- Closes each end of a drone's tailplane, and holds the outer end of the elevator's hinge rod.
- Datum: the joint face to the fixed panel, and the leading edge. Section: symmetric, chord 138 mm, 10% thick.
- Entering from the joint face, on the chord plane: a carbon tube 6 mm across at 31 mm, which slides, and a dowel 2 mm across at 61 mm, both from the panel; and the hinge rod, 4 mm across, at 76 mm, which turns by 25° each way.
- Tube and rod reach 16 mm in, and up to 1 mm further when it is cold.
- The elevator ends 0.6 mm short of the joint face, and lies flush with the tip when centred.
- The rod presses with about 5 N.
- Twenty a year.

This tip is also a bearing, so one of its holes needs more care than a printed surface gives. The hinge rod's seat is reamed to 4.1 mm, for 0.1 mm of play. The other two bores stay as printed, 0.3 mm over tube and dowel.

All three seats are 10 mm long. Tube and rod go on beyond them into the hollow, which leaves room for their ends in the cold.

The body is PA12, sintered standing on its rib, with a skin of 0.72 mm. It keeps the full chord for 18 mm, so that it covers the elevator's end as well as the panel's, and then closes in a dome 7 mm high. Two windows in the rib let the powder out. The section is symmetric, so the same part turned over fits the other side.

The model, in build123d:

```python
"""Tailplane tip. x runs outward from the middle of the tailplane, so the joint face lies at x = 318; y runs aft from the leading edge."""

import math
from functools import cache
from itertools import pairwise
from typing import NamedTuple
from build123d import *

class Foil(NamedTuple):
    """A NACA four-digit section; thickness and camber are shares of the chord."""
    chord: float
    thick: float
    camber: float = 0.0


SKIN = 0.72                    # wings and tail
RIB = 0.9
TAIL_RIM = 2                   # what a window leaves of the rib, inside the section's outline
COLLAR_WALL = 0.9
EDGE = 1.0                     # thickness of trailing edges
FIT = 0.3                      # a printed bore over its tube
RUN = 0.1                      # a reamed bore that turns on its tube
LEAD = 0.3                     # lead-in of bores
PIN_D = 2
TAIL = Foil(138, 0.10)
TAIL_Y = 837
TAIL_SEAMS = (27, 175, 318, 336)
TAIL_SPAR_Y = 868
TAIL_SPAR_D = 6
ELEVATOR_Y = 913
HINGE_ROD_D = 4
TAIL_PIN_Y = 898                                     # dowels set the tailplane's incidence
TIP_SEAT = 10                                        # length of the seats in the tailplane's tip
LEFT = (1, 0, 0)


def surface(foil, y, side):
    """Height of the upper (1) or lower (-1) surface, or of the mean line (0), at y behind the leading edge."""
    s = y / foil.chord
    half = 5 * foil.thick * (0.2969 * math.sqrt(s) - 0.126 * s - 0.3516 * s ** 2 + 0.2843 * s ** 3 - 0.1036 * s ** 4)
    mean = foil.camber * (1 - ((s - 0.4) / (0.4 if s < 0.4 else 0.6)) ** 2)
    return foil.chord * (mean + side * half) + side * s * EDGE / 2


def slope(foil, y, side):
    return (surface(foil, y + 0.01, side) - surface(foil, y - 0.01, side)) / 0.02


def half_depth(foil, y):
    return (surface(foil, y, 1) - surface(foil, y, -1)) / 2


@cache
def airfoil(foil, inset=0.0, hinge=None):
    """The section, or what lies inset inside it; with hinge, the control surface behind it with its round nose."""
    end = foil.chord
    while inset and half_depth(foil, end) < inset + 0.4:
        end -= 0.25

    def point(y, side):
        lean = slope(foil, y, side)
        step = side * inset / math.hypot(1, lean)
        return y + lean * step, surface(foil, y, side) - step

    stations = [hinge + (end - hinge) * k / 5 for k in range(6)] if hinge else [end * (1 - math.cos(k * math.pi / 32)) for k in range(1, 17)]
    upper, lower = ([point(y, side) for y in stations] for side in (1, -1))
    if hinge:
        nose = (hinge - half_depth(foil, hinge) + inset, surface(foil, hinge, 0))
        edges = [Edge.make_spline(upper[::-1]), Edge.make_three_point_arc(upper[0], nose, lower[0]), Edge.make_spline(lower)]
    else:
        points = [*upper[::-1], (inset, 0), *lower]
        edges = [Edge.make_spline(points, parameters=list(range(len(points))))]
    return Face(Wire([*edges, Edge.make_line(lower[-1], upper[-1])]))


def bands(face, spans):
    """The parts of a section that lie within the spans of its chord."""
    with BuildSketch() as parts:
        for start, end in spans:
            with Locations(((start + end) / 2, 0)):
                Rectangle(end - start, 100)
        add(face, mode=Mode.INTERSECT)
    return parts.sketch


def rod(d, start, end):
    way = Vector(end) - Vector(start)
    return Solid.make_cylinder(d / 2, way.length, Plane(start, z_dir=way))


def bore(d, start, end):
    """A hole with a lead-in at its start."""
    way = Vector(end) - Vector(start)
    return rod(d, start, end).fuse(Solid.make_cone(d / 2 + LEAD, d / 2, LEAD, Plane(start, z_dir=way)))


TAIL_HINGE = ELEVATOR_Y - TAIL_Y
TAIL_SPANS = list(pairwise(TAIL_SEAMS))
TAIL_WINDOWS = ((7, 24), (38, 57))
TAIL_TUBE_SEATS = ((TAIL_SPAR_Y - TAIL_Y, 0, TAIL_SPAR_D + FIT), (TAIL_PIN_Y - TAIL_Y, 0, PIN_D + FIT))


def dome(foil, height, inset=0.0):
    """Closes a flying surface that ends at z = 0: arches across its chord, highest where it is thickest."""
    end = airfoil(foil, inset).bounding_box().max.X
    arches = []
    for k in range(12):
        y = inset + 0.4 + (end - inset - 0.4) * (1 - math.cos(k * math.pi / 22))
        half = max(half_depth(foil, y) - inset * math.hypot(1, slope(foil, y, 1)), 0.3)
        rise = max((half + inset) * height / half_depth(foil, 0.3 * foil.chord) - inset * 1.5, 0.3)
        points = [(y, half * math.cos(a * math.pi / 8), rise * math.sin(a * math.pi / 8)) for a in range(9)]
        arches.append(Wire([Edge.make_spline(points, parameters=list(range(9))), Edge.make_line(points[-1], points[0])]))
    return Solid.make_loft(arches)


x0, x1 = TAIL_SPANS[2]
tubes = (*((y, d) for y, _, d in TAIL_TUBE_SEATS), (TAIL_HINGE, HINGE_ROD_D + RUN))
end = Plane.YZ.offset(x1 - 0.2).location
with BuildPart() as tip:
    extrude(Plane.YZ.offset(x0) * airfoil(TAIL), x1 - x0, dir=LEFT)
    add(end * dome(TAIL, 7, 0.05))
    extrude(Plane.YZ.offset(x0 + RIB) * airfoil(TAIL, SKIN), x1 - x0 - 2 * RIB, dir=LEFT, mode=Mode.SUBTRACT)
    add(Pos(-1, 0, 0) * end * dome(TAIL, 7.6, 1.0), mode=Mode.SUBTRACT)
    add([rod(d + 2 * COLLAR_WALL, (x0, y, 0), (x0 + TIP_SEAT, y, 0)) for y, d in tubes])
    extrude(Plane.YZ.offset(x0) * bands(airfoil(TAIL, TAIL_RIM), TAIL_WINDOWS), RIB, dir=LEFT, mode=Mode.SUBTRACT)
    add([bore(d, (x0, y, 0), (x0 + TIP_SEAT, y, 0)) for y, d in tubes], mode=Mode.SUBTRACT)

result = tip.part
```
